A stylus arm rocks on a copper alloy foil 0.05 thick. The foil's front end lies on two thin ears of the arm, and something must clamp it there, evenly and for good.

Datum is the middle of the ears' rear edge, on top of the foil. The ears are 0.15 thick and reach 2.5 forward and 3.2 to each side. They and the foil have 1.3 holes, 1.25 forward and 2 to each side. M1.2 x 0.25 screws, 1.5 long, come up through them with their heads below. The foil must begin to flex right at the ears' rear edge.

There is 1.65 of height above the foil, and 0.4 free in front of the ears. The rocking axis is 0.5 behind the datum and the stylus tip 27.7 ahead of that axis. The tip presses with only 0.75 mN, so weight counts. 10,000 a year.

The screws come from below, and loose nuts would press on the foil only round each hole, so the clamp is itself the nut: one plate with two M1.2 threads, bridging both ears so that the foil is held across its full width.

It is 2.5 x 6.4, the outline of the ears. Its rear edge is flush with theirs, and foil and ears part along one line.

A thickness of 1 mm gives four turns of the 0.25 pitch. The screw ends then stand 0.3 proud, still 0.35 below the ceiling.

The plate's centre is 1.75 ahead of the axis, so its weight adds to the stylus force. In aluminium it weighs 0.037 g, which is 0.36 mN x 1.75 / 27.7 = 0.02 mN at the tip; in steel it would be 0.07 mN, nearly a tenth of the whole force.

The plate is blanked from 5052 sheet, then drilled and tapped in a jig. R0.4 corners finish it.

The model, in build123d:

```python
"""Arm clamp. The nut plate that clamps the pivot leaf on the arm's ears, flush with their rear edge; the screws' heads lie under the ears.
x runs to the rear, and the datum lies at x = 29; z = 0 is the top of the foil."""

import math
from build123d import *
from build123d import draft as draft_faces

ADD = Mode.ADD
CUT = Mode.SUBTRACT
SIDES = (1, -1)
ARM_BAR_HALF = 3.2
PIVOT_X = 29.5
PIVOT_L = 1
ARM_CLAMP_L, ARM_CLAMP_T, ARM_SCREW_Y, ARM_SCREW = 2.5, 1, 2, (1.2, 0.25)  # thread and pitch
ARM_CLAMP_X = (PIVOT_X - PIVOT_L / 2 - ARM_CLAMP_L, PIVOT_X - PIVOT_L / 2)
ARM_SCREWS = [(sum(ARM_CLAMP_X) / 2, side * ARM_SCREW_Y) for side in SIDES]
DOWN = Rot(180, 0, 0)


def tan(degrees):
    return math.tan(math.radians(degrees))


def polygon(plane, points):
    """A sketch through points (u, v), or (u, v, corner radius)."""
    area = sum(a[0] * b[1] - b[0] * a[1] for a, b in zip(points, [*points[1:], points[0]]))
    with BuildSketch(plane) as sketch:
        Polygon(*[p[:2] for p in points[:: 1 if area > 0 else -1]], align=None)
        for u, v, radius in (p for p in points if len(p) > 2 and p[2]):
            fillet(sketch.vertices().sort_by_distance((u, v, 0))[0], radius)
    return sketch.sketch


def both(half):
    return (-half, half)


def pad(points, z, draft=0, mode=ADD, edge=0, plane=Plane.XY):
    """An outline (x, y), extruded from z[0] to z[1]; it narrows by the draft on its way, and its far end has edges of radius edge."""
    way, turn = (1, Location()) if z[1] > z[0] else (-1, DOWN)
    with BuildPart() as boss:
        extrude(polygon(Plane.XY, [(x, way * y, *radius) for x, y, *radius in points]), abs(z[1] - z[0]))
        if draft:
            draft_faces(boss.faces().sort_by(Axis.Z)[1:-1], Plane.XY, draft)
        if edge:
            fillet(boss.faces().sort_by(Axis.Z)[-1].edges(), edge)
    add(plane.offset(z[0]) * (turn * boss.part), mode=mode)


def block(x, y, z, r=0, draft=0, mode=ADD, edge=0):
    pad([(x[0], y[0], r), (x[1], y[0], r), (x[1], y[1], r), (x[0], y[1], r)], z, draft, mode, edge)


def posts(places, d, z, draft=0, mode=ADD):
    """Round bosses or holes at places (x, y), of diameter d at z[0]."""
    height, stand = abs(z[1] - z[0]), (Align.CENTER, Align.CENTER, Align.MIN)
    with Locations(*[Pos(x, y, z[0]) * Rot(180 * (z[1] < z[0]), 0, 0) for x, y in places]):
        if draft:
            Cone(d / 2, d / 2 - height * tan(draft), height, align=stand, mode=mode)
        else:
            Cylinder(d / 2, height, align=stand, mode=mode)


tapped = True

with BuildPart() as plate:
    block(ARM_CLAMP_X, both(ARM_BAR_HALF), (0, ARM_CLAMP_T), r=0.4)
    if tapped:
        posts(ARM_SCREWS, ARM_SCREW[0], (0, ARM_CLAMP_T), mode=CUT)

result = plate.part
```
